Fixed upright tail surface of a foam glider; it also carries the rudder. y is aft from the nose, z up from the skid, x to the left of the centre plane.
- Boom: about 30 to 36 mm wide here, its back at z 56 to 61. A socket for the fin may go down to z 44.
- Tailplane: 9 mm thick about z 56, from y 797 aft, glued to the boom. It may be slotted as far as y 812, no further.
- Rudder: hinge line at y 854, z 68 to 184, 3 mm to the right of centre, ±25°. Its film needs a flat strip 9.5 mm wide ahead of the hinge, on the right face.
- Rudder cable sleeve: 3 mm outside, rises along the right side and ends at x −17.4, y 810, z 71.5. Its end must be held; the wire pushes and pulls about 1 N in flight, and 17 N if the rudder jams.
- Foam tools fill 3 mm or more.
- 20,000 a year.

Seasonal hands can glue a fin on crooked, so the joint should align it. I mould the fin in bead foam, parted on its middle plane, with a foot that goes down to z 44 through the tailplane's slot into the boom. The foot stops at y 812. Behind that the fin stands on top of the tailplane, which keeps its full section there.

The root is 15 mm thick and runs forward to y 734 for a long glue line. Above it the fin thins to 9 mm by z 95 and ends at z 224. The rudder's opening spans z 67 to 185, so the fin closes over the rudder's top.

On the right face I cut the flat strip for the hinge film. A boss 24 × 12 mm reaches out to the sleeve and holds its last 22 mm in an open groove, so the sleeve can be laid in from the side and glued.

The model, in CadQuery:

```python
"""Fin."""

import math
import cadquery as cq

FOAM_DRAFT = 2  # degrees, of the sleeve's boss and groove; the foot, which grips, has none
EDGE_T = 3.1
TAIL_Z = 56
TAILPLANE = [(0, 797, 917, 9), (20, 797, 917, 9), (80, 799, 914, 9), (135, 802, 912, 8), (182, 812, 908, 8), (214, 828, 903, 7), (234, 846, 898, 6), (244, 864, 892, 5), (247, 876, 886, 4)]
FIN = [(57, 734, 887, 15), (63, 746, 887, 12), (73, 759, 887, 10), (95, 775, 887, 9), (120, 789, 886, 9), (150, 802, 885, 8), (186, 816, 881, 8), (209, 825, 873, 7), (220, 834, 865, 5), (224, 845, 856, 4)]
FIN_FOOT_Z, FIN_HEEL_Y, FIN_SOLE_Y = 44, 812, 851  # the foot keys into boom and tailplane as far as its heel; behind that the fin stands on the tailplane
RUDDER_Y, RUDDER_Z, RUDDER_HORN_Z = 854, (68, 184), 77
TAPE_W = 19
HINGE_GAP = 0.5
END_GAP = 1
GRIP = 6
HORN_T = 1.6
HORN_HOLES = (11, 16)
CLAMP_WIRE_Z = 3
SLEEVE_D = 3
RUDDER_SLEEVE_Y1 = 810
TAIL_SERVO_Y, TAIL_SERVO_Z, TAIL_WIRE_X = 326, 50, 31
RUDDER_BEND, RUDDER_BEND_R = (-13, 720, 45), 600  # the rudder's sleeve sweeps up out of its groove toward the horn
SLEEVE_BOSS = (24, 12)  # on the fin's right side; the end of that sleeve is glued into it
ARM_HOLES = (8.6, 11.2, 13.7, 16.2)


def row_at(rows, s):
    """The row at station s, on curves that pass through all rows and never overshoot them."""
    k = min(max(sum(r[0] <= s for r in rows) - 1, 0), len(rows) - 2)
    step = rows[k + 1][0] - rows[k][0]
    t = (s - rows[k][0]) / step

    def slope(i, j):
        spans = [(rows[m + 1][0] - rows[m][0], rows[m + 1][j] - rows[m][j]) for m in (i - 1, i) if 0 <= m < len(rows) - 1]
        (h0, d0), (h1, d1) = spans[0], spans[-1]
        return 3 * (h0 + h1) / ((h0 + 2 * h1) * h0 / d0 + (2 * h0 + h1) * h1 / d1) if d0 * d1 > 0 else 0

    return (s, *((1 + 2 * t) * (1 - t) ** 2 * rows[k][j] + t * (1 - t) ** 2 * step * slope(k, j)
                 + t * t * (3 - 2 * t) * rows[k + 1][j] + t * t * (t - 1) * step * slope(k + 1, j) for j in range(1, len(rows[0]))))


def stations(rows, most):
    """The rows, with more between them where they lie further apart than most."""
    out = []
    for a, b in zip(rows, rows[1:]):
        parts = math.ceil(math.hypot(b[0] - a[0], max(abs(v - u) for u, v in zip(a[1:], b[1:]))) / most)
        out += [row_at(rows, a[0] + (b[0] - a[0]) * k / parts) for k in range(parts)]
    return out + [rows[-1]]


def window(y0, y1, z0, z1, x0=-20, x1=20):
    return cq.Workplane("XY").box(x1 - x0, y1 - y0, z1 - z0, centered=False).translate((x0, y0, z0))


def bent(start, corner, end, r):
    """A path round a corner, rounded by its radius."""
    a, b = (corner - start).normalized(), (end - corner).normalized()
    cut = r * math.tan(a.getAngle(b) / 2)
    p, q = corner - a * cut, corner + b * cut
    return cq.Wire.assembleEdges([cq.Edge.makeLine(start, p), cq.Edge.makeTangentArc(p, a, q), cq.Edge.makeLine(q, end)])


def tail_section(row, place):
    """A symmetric section; place turns station, y and thickness into a point."""
    s, lead, trail, thick = row
    spots = [1, 0.85, 0.7, 0.5, 0.3, 0.15, 0.06, 0.015]
    half = lambda u: thick / 2 * min((1 - (1 - u / 0.3) ** 2) ** 0.5 if u < 0.3 else 1, 1) - (thick - EDGE_T) / 2 * (max(u - 0.3, 0) / 0.7) ** 2.4
    form = [(u, half(u)) for u in spots] + [(0, 0)] + [(u, -half(u)) for u in spots[::-1]]
    run = [math.copysign(math.sqrt(u), -h) for u, h in form]
    points = [cq.Vector(*place(s, lead + (trail - lead) * u, h)) for u, h in form]
    return cq.Wire.assembleEdges([cq.Edge.makeSpline(points, parameters=run), cq.Edge.makeLine(points[-1], points[0])])


def lying(x, y, t):
    return x, y, TAIL_Z + t


def standing(z, y, t):
    return t, y, z


def loft(sections, ruled=False):
    return cq.Workplane(obj=cq.Solid.makeLoft(sections, ruled))


def tail_seat():
    return loft([tail_section((x, *TAILPLANE[0][1:]), lying) for x in (-20, 30)], ruled=True)


def fin_foot(top):
    return loft([tail_section((z, *FIN[0][1:]), standing) for z in (FIN_FOOT_Z, top)], ruled=True)


def fin_blank():
    return loft([tail_section(row, standing) for row in stations(FIN, 12)]).union(fin_foot(FIN[0][0]))


CLAMP_SHOULDER = HORN_T / 2 + 0.1


def sleeve_corners(past=0):
    """The corners of the rudder's sleeve in the aircraft, from the servo to its end in the boss."""
    a = cq.Vector(-TAIL_WIRE_X, TAIL_SERVO_Y, TAIL_SERVO_Z - ARM_HOLES[1])
    b = cq.Vector(*RUDDER_BEND)
    c = cq.Vector(-GRIP / 2 - HORN_HOLES[1], RUDDER_Y - 12, RUDDER_HORN_Z + CLAMP_SHOULDER + CLAMP_WIRE_Z)
    return [a, b, b + (c - b) * ((RUDDER_SLEEVE_Y1 + past - b.y) / (c.y - b.y))]


def facing_out(at, way):
    """z along a sleeve, x out of the fuselage's right side."""
    return cq.Plane(origin=at, xDir=cq.Vector(-1, 0, 0) + way * way.x, normal=way)


def sleeve_groove():
    """A sleeve's bed from the servo on, open toward its own side of the aircraft."""
    r, deep = SLEEVE_D / 2, 15
    mouth = r + deep * math.tan(math.radians(FOAM_DRAFT))
    path = bent(*sleeve_corners(25), RUDDER_BEND_R)
    steps = 30
    return loft([
        cq.Workplane(facing_out(path.positionAt(k / steps), path.tangentAt(k / steps)))
        .moveTo(deep, mouth)
        .lineTo(0, r)
        .threePointArc((-r, 0), (0, -r))
        .lineTo(deep, -mouth)
        .close()
        .val()
        for k in range(steps + 1)])


def sleeve_boss():
    a, b = sleeve_corners()[1:]
    middle = b - (b - a).normalized() * (SLEEVE_BOSS[0] / 2 - 2)
    return (
        cq.Workplane(cq.Plane(origin=(0, middle.y, middle.z), xDir=(0, b.y - a.y, b.z - a.z), normal=(-1, 0, 0)))
        .slot2D(*SLEEVE_BOSS)
        .extrude(SLEEVE_D / 2 - middle.x, taper=FOAM_DRAFT)
        .cut(sleeve_groove())
    )


under = (
    tail_seat()
    .union(window(FIN_HEEL_Y - 5, 900, 0, TAIL_Z, -15, 15))
    .intersect(window(FIN_HEEL_Y, 900, 0, 100))
)

# what the fin loses to the rudder, with the flat land for the tape
rudder_span = (RUDDER_Z[0] - END_GAP, RUDDER_Z[1] + END_GAP)
hinge_gap = window(RUDDER_Y - HINGE_GAP, RUDDER_Y + 60, *rudder_span)
tape_land = window(RUDDER_Y - TAPE_W / 2 - 0.5, RUDDER_Y, *rudder_span, x1=-GRIP / 2)

fin = (
    fin_blank()
    .cut(under)
    .cut(window(FIN_SOLE_Y, 900, 0, RUDDER_Z[0] - END_GAP))
    .cut(hinge_gap.union(tape_land))
    .union(sleeve_boss())
)

result = fin
```
